Job: take the end thrust of a pair of swinging blades, and keep the blades on their bearing sleeve when the set is out of the tool. There is one at each end of the sleeve, so 4,000 a year.

From the middle of the fork, the sleeve's shoulder is at 6.02 mm and the aluminium cheek at 6.55 mm. A stub on the sleeve, 10.03 mm across, stands 0.48 mm out from the shoulder. The hub that runs against this part has a 12 mm bore, which may have a 0.3 mm chamfer. Its face is free out to 20 mm diameter.

The cheeks are clamped through this part with 6.7 kN. At each cut the blades' twist adds about 2.5 kN, mostly on one side, and pries the cheeks apart. The nearer to the pivot that force acts, the less it bends them. Greased, up to 60 °C.

There is 0.53 mm between shoulder and cheek, so the washer is 0.5 mm thick. That is just more than the stub's 0.48 mm, so the clamp goes through the washer. The bore is 10 mm, a 0.03 mm press fit that holds the set together.

The outside is a trade. It must overlap the hub's 12 mm bore, yet a wide washer would let the twist pry the cheeks further from the pivot. At 14 mm it covers a ring 1 mm wide, or 0.7 mm beside a chamfer.

That narrow ring takes its load on one side, so the steel has to be hard. A part this thin would warp if hardened after cutting. It is therefore cut by laser from spring strip that is already hardened and ground. The laser's burr is taken off both faces, since the hub runs on one and the clamp goes through both. Only the bore is then ground, in a stack, for the press fit.

The part in build123d (millimetres):

```python
"""Thrust washer: z runs from one of its faces, not from the middle of the fork."""

from build123d import *

THRUST_WASHER = (10, 14, 0.5)  # hard and ground: bore, outside, thickness; pressed on each end of the sleeve, they hold the blades together
outer = THRUST_WASHER[1]
inner = THRUST_WASHER[0]
length = THRUST_WASHER[2]

with BuildPart() as part:
    with BuildSketch():
        Circle(outer / 2)
        Circle(inner / 2, mode=Mode.SUBTRACT)
    extrude(amount=length)

result = part.part
```
